- Clamps a burette's spout on its housing, by hand, and stays on the spout when that is taken off.
- Datum: the end face of the housing's spigot; outward is positive.
- Spigot: M20 x 1 from -7.5 to 0. Behind it the housing is 23.8 mm across.
- Spout: a flange 18.6 mm across lies on the spigot's face, from 0 to +3. Outside it the spout is 17.2 mm across up to +11.5, then slimmer. Behind it a 16.4 mm pilot goes into the spigot, and the nut can be slipped on over this end. Two keys on the pilot, 2.9 mm wide and 18.2 mm across, reach from -3.7 to 0 and sit in slots through the spigot's wall.
- Load: 2.5 bar on the 5 mm tube inside pushes the spout out with 5 N.
- Splashes of dilute acid and alkali.
- Quantity: 3,000 a year.

The load is small; staying on the spout is what shapes this nut. An inner lip, 17.5 mm across, snaps over the 18.6 mm flange and can't come back by itself. That is 0.55 mm a side, which needs a tough, yielding plastic, so it is PP. The nut goes on from the pilot's end, and a cone from 18.8 down to 17.5 mm eases the flange through.

The same lip clamps. It pulls on the flange's outer face, over π x (9.3² - 8.75²) = 31 mm², so 5 N is only 0.16 MPa.

It is injection moulded on an unscrewing core, which meets the cavity's pin in the lip. The thread is 7.5 mm long, and 6.8 mm of it is engaged when the flange is tight. The nut then still clears the housing by 0.7 mm, so it never bottoms there first. It starts at the housing's 23.8 mm and tapers to 21.4 mm, with ten shallow grooves for the fingers. These lean inward as steeply as the nut tapers, so they are 0.5 mm deep all along, which still leaves about 0.8 mm of wall. Grooves 0.17 mm deep near the housing that fade to 0.05 mm at the outer end would be too little to give wet fingers a grip.

CAD program (FreeCAD, mm):

```python
"""Spout nut.

z = 0 is the nut's inner end, 6.8 mm behind the spigot's end face; z points outward.
SPOUT_BOSS, SPIGOT_END, NUT_AT and NUT_END count from an upright axis inside the housing.
"""

import math

import FreeCAD as App
import Part
from FreeCAD import Vector

SPOUT_BOSS = 41
SPOUT_M = 20
SPIGOT_END = 48.5
SPOUT_FLANGE = (9.3, 3)
NUT_AT = SPOUT_BOSS + 0.7
NUT_END = 60


def outline(*points):
    """A closed face in the XZ plane through (u, v)."""
    corners = [Vector(u, 0, v) for u, v in points]
    return Part.Face(Part.makePolygon(corners + corners[:1]))


def rod(d, start, end):
    """A round post or bore from start to end."""
    way = Vector(*end) - Vector(*start)
    return Part.makeCylinder(d / 2, way.Length, Vector(*start), way)


def polar(r, angle):
    return r * math.cos(math.radians(angle)), r * math.sin(math.radians(angle))


def flutes(count, r, depth, d, low, high, lean):
    """Finger grooves round a grip of radius r, leaning inward toward high."""
    return [rod(d, (*polar(r - depth + d / 2, a), low), (*polar(r - depth + d / 2 - lean, a), high)) for a in (360 * (i + 0.5) / count for i in range(count))]


length, end, flange = NUT_END - NUT_AT, SPIGOT_END + 0.7 - NUT_AT, SPOUT_FLANGE[0]
lip = SPIGOT_END + SPOUT_FLANGE[1] - NUT_AT
profile = outline((SPOUT_M / 2, 0), (11.9, 0), (10.7, length), (flange + 0.1, length), (flange - 0.55, lip + 2), (flange - 0.55, lip), (flange + 0.1, lip), (flange + 0.15, end),
                  (SPOUT_M / 2, end))  # the lip snaps over the spout's flange
nut = profile.revolve(Vector(0, 0, 0), Vector(0, 0, 1), 360)

# round the outer top rim
rim = [e for e in nut.Edges if isinstance(e.Curve, Part.Circle) and abs(e.Curve.Radius - 10.7) < 1e-3]
nut = nut.makeFillet(0.8, rim)
nut = nut.cut(flutes(10, 11.9, 0.62, 9, 2, length + 1, 1.13))  # they lean as the nut tapers: 0.5 deep all along

result = nut
Part.show(result)
```
